Cover the rear of a bench-top dosing module, 103.4 mm wide, from 6 to 286 mm above the bench and from 34.5 to 152 mm behind its front face. A separate flat panel, 1.5 mm thick, forms the right side. The case slides forward over a 99 mm wide bulkhead, 36 to 42 mm back, whose top is at 282.5 mm, but for a 12 mm wide lug in the middle that rises to 284.5 mm, with M3 threads in its foot at ±25 mm. Two posts with M3 threads meet the inside of the back at (±42, 275), given as sideways and height. The back also carries a circuit board on four 4.2 mm standoffs at (±38, 75) and (±38, 211), M12 sockets at (±30, 232), an M16 socket at (0, 232) and a 10 mm BNC at (-30, 263). At the top, the front cover's 16 mm wide tab reaches back to 44 mm. Two motors warm the inside, and half of the module's 2.5 kg rests on rear feet under it. Reagents may drip on the outside; 400 a year.

The bulkhead takes the dosing forces, so a light skin is enough: 1.5 mm aluminium 5052, laser-cut and folded. Back, left side, top and bottom come from one blank. Four walls 117 mm deep round a back only 103 mm wide would leave the brake little room, so the right side stays a flat panel and is TIG welded in. Folding alone misses the need to bear drips at the top's left edge: it leaves a gap of 0.5 mm along the left side for 115 mm, which ends in a 3 mm hole at the rear corner, and reagent can run in there beside the circuit board. So this seam and corner are TIG welded shut and dressed flush as well.

The inner top is at 284.5 mm, 2 mm above the bulkhead, so the case slides on without scraping. It stops when its back meets the two posts. Screws there and in the bulkhead's foot hold it, so its top needs none of its own.

A 17 mm wide notch in the top takes the cover's tab with 0.5 mm each side, and lets the bulkhead's lug pass as the case slides on. Eight vents low in the back and six high up let warm air rise through. Edges that a hand meets are broken 0.3 mm and the blank is brushed before folding. White powder coating follows the welding.

The part in CadQuery (millimetres):

```python
"""Module case."""

import cadquery as cq

CLEAR = {3: 3.4, 4: 4.5, 5: 5.5}
SHEET, BEND_R, CORNER_GAP, RELIEF_EDGE = 1.5, 1.5, 0.5, 5  # no edge of a corner relief is longer
EDGE = 0.3  # the break of cut edges that a hand meets
BOARD_INSET = 5
MODULE_W, MODULE_D, MODULE_Z, MODULE_TOP, COVER_D, SEAM = 103.4, 152, 6, 286, 34, 0.5
COVER_TAB_W, COVER_TAB_END, CASE_SCREW_X = 16, 44, 25
BULKHEAD_Y = 36
BULKHEAD_T = 6
BULKHEAD_MID = BULKHEAD_Y + BULKHEAD_T / 2
CASE_POST_X = 42
CASE_POST_Z = 275
DOSING_BOARD = (86, 146)
DOSING_BOARD_Z = 143
BUS_IN, PROBE_IN, BUS_OUT, BNC_IN = (-30, 232), (0, 232), (30, 232), (-30, 263)  # rear sockets
BUS_THREAD = 12
PROBE_THREAD = 16


def corners(w, h, x=0, y=0):
    return [(x + i * w / 2, y + j * h / 2) for j in (-1, 1) for i in (-1, 1)]


CASE_POINTS = [(-CASE_SCREW_X, BULKHEAD_MID), (CASE_SCREW_X, BULKHEAD_MID)]
CASE_POSTS = [(x, CASE_POST_Z) for x in (-CASE_POST_X, CASE_POST_X)]


def board_points(size, x=0, y=0):
    return corners(size[0] - 2 * BOARD_INSET, size[1] - 2 * BOARD_INSET, x, y)


def block(x0, x1, y0, y1, z0, z1):
    return cq.Workplane("XY").box(x1 - x0, y1 - y0, z1 - z0, centered=False).translate((x0, y0, z0))


def tray(left, right, web, lip, low, top):
    """A module's folded box, open toward the bulkhead and at the right: the side overlaps the top and the bottom."""
    r = BEND_R + SHEET
    root = web - r
    side = (
        cq.Workplane("XY", origin=(0, 0, low + r))
        .moveTo(left, lip)
        .lineTo(left, root)
        .tangentArcPoint((r, r))
        .lineTo(right, web)
        .lineTo(right, web - SHEET)
        .lineTo(left + r, web - SHEET)
        .tangentArcPoint((-BEND_R, -BEND_R))
        .lineTo(left + SHEET, lip)
        .close()
        .extrude(top - low - 2 * r)
    )
    top_and_bottom = (
        cq.Workplane("YZ", origin=(left + r, 0, 0))
        .moveTo(lip, low)
        .lineTo(root, low)
        .tangentArcPoint((r, r))
        .lineTo(web, top - r)
        .tangentArcPoint((-r, r))
        .lineTo(lip, top)
        .lineTo(lip, top - SHEET)
        .lineTo(root, top - SHEET)
        .tangentArcPoint((BEND_R, -BEND_R))
        .lineTo(web - SHEET, low + r)
        .tangentArcPoint((-BEND_R, -BEND_R))
        .lineTo(lip, low + SHEET)
        .close()
        .extrude(right - left - r)
    )
    body = side.union(top_and_bottom).union(block(left, left + SHEET, lip, root, low, top))
    for z in (low, top - SHEET):
        body = body.union(block(left + SHEET + CORNER_GAP, right, lip, root, z, z + SHEET))
    return body


def corner_weld():
    """The two halves of a filled corner, from where the axes of its bends meet: each carries one bend on to the mitre."""
    r, halves = BEND_R + SHEET, []
    side, mitre, top = (-2 * r, 0), (-2 * r, 2 * r), (0, 2 * r)
    for turn, ends in ((0, (mitre, side)), (90, (top, mitre))):
        bend = cq.Workplane("XY").cylinder(6 * r, r).rotate((0, 0, 0), (0, 1, 0), turn)
        halves.append(cq.Workplane("XZ").polyline([(0, 0), *ends]).close().extrude(-2 * r).intersect(bend))
    return halves


left, r = -MODULE_W / 2, BEND_R + SHEET
right = MODULE_W / 2 - SHEET  # the right side is TIG welded in


def is_rim(e):
    """The straight edges of the outline, windows and vents, without the lines where the bends begin."""
    if e.geomType() != "LINE" or e.Length() <= RELIEF_EDGE:
        return False
    c = e.Center()
    return c.y < MODULE_D - 2 * r or (e.BoundingBox().zlen > RELIEF_EDGE and c.x > left + 2 * r)


p = tray(left, right, MODULE_D, COVER_D + SEAM, MODULE_Z, MODULE_TOP)
p = p.cut(
    block(-COVER_TAB_W / 2 - SEAM, COVER_TAB_W / 2 + SEAM, COVER_D, COVER_TAB_END + SEAM, MODULE_TOP - SHEET, MODULE_TOP)
)
p = (
    p.copyWorkplane(cq.Workplane("XY", origin=(0, 0, MODULE_Z)))
    .pushPoints(CASE_POINTS)
    .circle(CLEAR[3] / 2)
    .cutBlind(SHEET)
)
p = (
    p.copyWorkplane(cq.Workplane("XZ", origin=(0, MODULE_D, 0)))
    .pushPoints(CASE_POSTS)
    .circle(3.8 / 2)
    .cutBlind(SHEET)
    .pushPoints(board_points(DOSING_BOARD, 0, DOSING_BOARD_Z))
    .circle(4.2 / 2)
    .cutBlind(SHEET)
    .pushPoints([BUS_IN, BUS_OUT])  # M12 sockets
    .circle((BUS_THREAD + 0.2) / 2)
    .cutBlind(SHEET)
    .pushPoints([PROBE_IN])  # GX16 socket
    .circle((PROBE_THREAD + 0.2) / 2)
    .cutBlind(SHEET)
    .pushPoints([BNC_IN])  # BNC socket
    .circle(10.2 / 2)
    .cutBlind(SHEET)
)
# vents
for x, z, count, length in ((0, 45, 8, 40), (14, BNC_IN[1], 6, 20)):
    p = p.cut(
        cq.Workplane("XZ", origin=(x, MODULE_D, z)).rarray(9, 1, count, 1).slot2D(length, 3, 90).extrude(SHEET)
    )

# Round holes and corner reliefs stay square.
p = p.edges().filter(is_rim).chamfer(EDGE)

# the top's left seam and rear corner are TIG welded shut and dressed flush
p = p.union(
    block(left + SHEET / 2, left + r, COVER_D + SEAM + EDGE, MODULE_D - r, MODULE_TOP - SHEET, MODULE_TOP)
)
for half in corner_weld():
    p = p.union(half.translate((left + r, MODULE_D - r, MODULE_TOP - r)))

result = p
```
